The inner segment of a robot finger needs a soft gripping surface. The segment is a printed plastic bar 30 mm wide. Its gripping face is flat and lies 7 mm above the line through its two joints. Along that line, from the root joint, a tendon slot 2.4 mm wide breaks through the face up to 15 mm and again from 44 mm on. Between these the tendon runs in a tunnel whose roof is 2.9 mm above the line, and 3 mm steel pins cross the bar at 16 and 43 mm, 3.6 mm above it. The finger presses on a cup about 60 mm across with up to 10 N and must keep it from sliding, wet or dry. Each hand has two such segments, so four pads are needed a year.

A cup is hard, smooth and round, so the pad must give and cling. Urethane of Shore 30A does both. It is poured straight onto the finger segment in a simple open mould, which suits four pads a year and makes a pad that fits its segment exactly.

Urethane does not stick reliably to printed plastic, so the hold is mechanical. Two dovetail ribs run across the full 30 mm width, 2.4 mm wide at the neck, 4 mm at the foot and 2 mm deep. They sit at 22 and 37 mm, between the steel pins, and end 2.1 mm above the tendon tunnel. They keep the pad from lifting and from creeping along the finger, but not from sliding sideways along the ribs, which is where the weight of an upright cup pulls. There the grip holds it: a cup of 0.3 kg puts 1.5 N on each of the two fingers, which under 10 N takes a friction coefficient of only 0.15, and soft urethane on printed plastic has well over that.

The pad covers the face from 15 to 44 mm, exactly the stretch where the tendon slot is closed. Any longer, and it would lie over the open slot.

It is 3 mm thick, and its two outer end edges are rounded to 1.5 mm so that they do not catch and peel as the cup slides in.

The part in CadQuery (millimetres):

```python
"""Finger link pad."""

import cadquery as cq

FINGER_W = 30
LINK_FACE = 7
PAD_T = 3
LINK_PAD = (15, 44)
LINK_KEYS = (22, 37)
KEY = (2.4, 4, 2)


def rectangle(x0, x1, y0, y1):
    return (
        cq.Workplane("XY")
        .moveTo((x0 + x1) / 2, (y0 + y1) / 2)
        .rect(abs(x1 - x0), abs(y1 - y0))
    )


def key_outline(x, face):
    neck, foot, deep = KEY
    return (
        cq.Workplane("XY", origin=(x, face, 0))
        .polyline([(-neck / 2, 0), (-foot / 2, -deep), (foot / 2, -deep), (neck / 2, 0)])
        .close()
    )


span = LINK_PAD
face = LINK_FACE
keys = LINK_KEYS

pad = (
    rectangle(*span, face, face + PAD_T)
    .extrude(FINGER_W / 2, both=True)
    .edges("|Z and >Y")
    .fillet(1.5)
)
for x in keys:
    pad = pad.union(key_outline(x, face).extrude(FINGER_W / 2, both=True))

result = pad
```
